Design the flange to which customers bolt their tools on a palletizing robot, 400 a year. Its lower face takes the 125 mm circle of ISO 9409-1 with twelve M12 threads starting at 0°, an 80 mm centring bore and a 10 mm pin at 15° on the same circle. Above, it fits a reducer output 140 mm across with eleven M10 threads on a 102 mm circle, every 30° from 45° to 345°, and a 6 mm dowel at 195° on a 62.5 mm radius; a cable tube of 60 mm bore with an 85 mm collar lies in that output and must be kept in. The tool face may lie up to 30 mm below the output. It carries 180 kg and up to 2,100 N m when the brake drops in, in a hall that is hosed down.

Two screw rings share one disc, so their angles matter most. The M10 screws sit midway between the M12 threads, and their 17.5 mm head recesses keep about 4 mm of steel to each thread. The place without an M10, at 15°, takes the tool pin.

Eleven M10 at 35 kN each hold 11 x 35,000 x 0.15 x 0.051 = 2,900 N m by friction, above the brake's 2,100.

The disc is 160 mm across and 24 mm thick, which gives the M12 threads two diameters. A 4 mm rim on the back fits over the 140 mm output and centres the flange. In front, the 80 mm bore is 8 mm deep; behind it the hole narrows to 60 mm, so it matches the tube and covers its collar.

I turn it from 42CrMo4, because tools are changed often and threads in soft steel would wear. Blackening keeps the fits but hardly stops rust, so in a hall that is hosed down the outside needs a film of protective oil, renewed as it washes off. The face toward the output is wiped clean of oil before assembly, because the friction above counts on it.

The part in FreeCAD (millimetres):

```python
"""Tool flange. The tool face lies at z = 0 and looks down; all angles count as seen from below, so they run toward -y."""

import math
import FreeCAD as App
import Part
from FreeCAD import Vector

WRIST_DROP = 250
REAM_STOCK = 0.3
CLEAR = {3: 3.4, 4: 4.5, 5: 5.5, 6: 6.6, 8: 9, 10: 11, 12: 13.5, 16: 17.5, 20: 21, 24: 25}
HEAD_ROOM = {6: 11, 8: 14, 10: 17.5, 12: 20, 16: 26}
A6_LENGTH, A6_HUB = 66, 140
A6_OUT_CIRCLE, A6_OUT_COUNT, A6_OUT_THREAD, A6_OUT_START, A6_OUT_STEP = 102, 11, 10, 45, 30
A6_DOWEL_D, A6_DOWEL_RADIUS, A6_DOWEL_ANGLE = 6, 62.5, 195
DOWEL_SHANK = 1.5  # diameters; each dowel is pressed into the bare link on the bench, and its relieved end slips into the carrier
A6_TUBE = 60
A6_FACE = -160
FLANGE_D, FLANGE_BORE, FLANGE_PIN = 160, 80, 10
TOOL_CIRCLE, TOOL_COUNT, TOOL_THREAD = 125, 12, 12
UP = Vector(0, 0, 1)
DOWN = Vector(0, 0, -1)


def polar(radius, angle, z=0):
    """A point at an angle counted as seen from below."""
    return Vector(radius * math.cos(math.radians(angle)), -radius * math.sin(math.radians(angle)), z)


def spots(circle, count, start, step, z=0):
    return [polar(circle / 2, start + k * step, z) for k in range(count)]


def drill(points, d, depth, into=UP):
    return [Part.makeCylinder(d / 2, depth, p, into) for p in points]


def ream(point, d, depth, into=UP):
    return [Part.makeCylinder(d / 2, depth, point, into),
            Part.makeCylinder((d - REAM_STOCK) / 2, 1, point + into * depth, into)]


FLANGE_RECESS = 4
FLANGE_T = WRIST_DROP + A6_FACE - A6_LENGTH
HEAD_DEPTH = A6_OUT_THREAD + 1
TOOL_SCREWS = drill(spots(TOOL_CIRCLE, TOOL_COUNT, 0, 360 / TOOL_COUNT), TOOL_THREAD, FLANGE_T)
TOOL_PIN = ream(polar(TOOL_CIRCLE / 2, 15), FLANGE_PIN, 12)
FLANGE_HEADS = drill(spots(A6_OUT_CIRCLE, A6_OUT_COUNT, A6_OUT_START, A6_OUT_STEP), HEAD_ROOM[A6_OUT_THREAD], HEAD_DEPTH)
FLANGE_SCREWS = drill(spots(A6_OUT_CIRCLE, A6_OUT_COUNT, A6_OUT_START, A6_OUT_STEP, HEAD_DEPTH), CLEAR[A6_OUT_THREAD], FLANGE_T - HEAD_DEPTH)
FLANGE_DOWEL = ream(polar(A6_DOWEL_RADIUS, A6_DOWEL_ANGLE, FLANGE_T), A6_DOWEL_D,
                    DOWEL_SHANK * A6_DOWEL_D - A6_DOWEL_D / 15, DOWN)  # the dowel's chamfer seats on the end of the reamed length
# diameter, z
FLANGE_OUTSIDE = [(FLANGE_D - 2, 0), (FLANGE_D, 1), (FLANGE_D, FLANGE_T + FLANGE_RECESS - 1), (FLANGE_D - 2, FLANGE_T + FLANGE_RECESS)]
FLANGE_FRONT_BORE = [(FLANGE_BORE + 1, 0), (FLANGE_BORE, 0.5), (FLANGE_BORE, 8), (A6_TUBE, 8), (A6_TUBE, FLANGE_T)]
FLANGE_BACK_BORE = [(A6_HUB, FLANGE_T), (A6_HUB, FLANGE_T + FLANGE_RECESS - 0.5), (A6_HUB + 1, FLANGE_T + FLANGE_RECESS)]

section = [Vector(d / 2, 0, z) for d, z in FLANGE_FRONT_BORE + FLANGE_BACK_BORE + FLANGE_OUTSIDE[::-1]]
flange = Part.Face(Part.makePolygon(section + section[:1])).revolve(Vector(0, 0, 0), UP, 360)
flange = flange.cut(TOOL_SCREWS + TOOL_PIN + FLANGE_HEADS + FLANGE_SCREWS + FLANGE_DOWEL)

result = flange
Part.show(result)
```
